A sweeper's hopper tips through 100° on two of these, one each side, so 120 a year. Measure outward from the outer face of the hopper's cheek.

The cheek is 10 mm thick with a 16.5 mm hole; behind it is room for an M16 lock nut 19.6 mm high. A plain bush for a 20 mm shaft, fixed in the frame, reaches from 0.5 to 17 mm. The pin must turn with the hopper. It then passes a 22 mm hole in the plastic lid, whose outside is about 106 mm out, and carries a 15 mm disc magnet on its end. The magnet's seat must be at 135 mm, where an angle sensor reads it.

With the hydraulics at their limit and the hopper empty, each side takes 3.7 kN across the pin. The nut is tightened from inside the hopper's frame, with the pin reachable only from outside. Wet and dusty.

Most of this pin is there to carry a magnet; only the first 17 mm bear load. So I take ground C45 bar, 20 mm h8, which runs in the bush as bought, and machine just the ends and two flats. Zinc plating keeps rust from the bush.

The inner end is turned down to M16 over 32 mm: 10 for the cheek, 19.6 for the nut and a little over. The step to 20 mm pulls up against the cheek, so the pin turns with the hopper.

The load acts at the bush's middle, 8.75 mm out, and bends the pin with 3,700 × 8.75 = 32 N m. That is 41 MPa in the 20 mm bar and about 133 MPa in the thread's core, modest for C45.

The outer end is faced at 135 mm for the magnet. Two flats 16 mm across, milled from 115 mm to the outer end, lie outside the lid, for a spanner that holds the pin while the nut is tightened from within; the 15 mm magnet still has its full seat.

A bar through a 6 mm cross hole would be too weak. At a friction of 0.15 the step needs 3.7 / 0.15 = 25 kN of clamp to hold the load without slipping, so the nut needs about 0.2 × 16 mm × 25 kN = 80 N m, and the drag of its locking ring besides. About half of the 80 is friction under the nut; the thread passes the other 40 N m and the drag on to the pin, and an oily step may hold little of that. A 6 mm bar of 600 MPa steel bends at 13 N m an arm, or 25 N m held at both ends.

The part in CadQuery (millimetres):

```python
"""Pivot pin."""

import cadquery as cq

PIVOT_PIN = [(8, -32), (8, 0), (10, 0), (10, 135)]  # (radius, z) from the hopper cheek's outer face
PIVOT_FLATS = (16, 20)  # across, and length from the outer end: for a spanner that holds the pin while its nut is tightened

# a round piece from its outside profile (radius, z); both ends are chamfered
pin = (
    cq.Workplane("XZ")
    .polyline([(0, PIVOT_PIN[0][1]), *PIVOT_PIN, (0, PIVOT_PIN[-1][1])])
    .close()
    .revolve(360, (0, 0, 0), (0, 1, 0))
    .faces("<Z or >Z")
    .edges()
    .chamfer(1)
)

across, long = PIVOT_FLATS
flats = (
    cq.Workplane("XY", origin=(0, 0, PIVOT_PIN[-1][1]))
    .pushPoints([(side * across, 0) for side in (-1, 1)])
    .box(across, 2 * across, 2 * long)
)

result = pin.cut(flats)
```
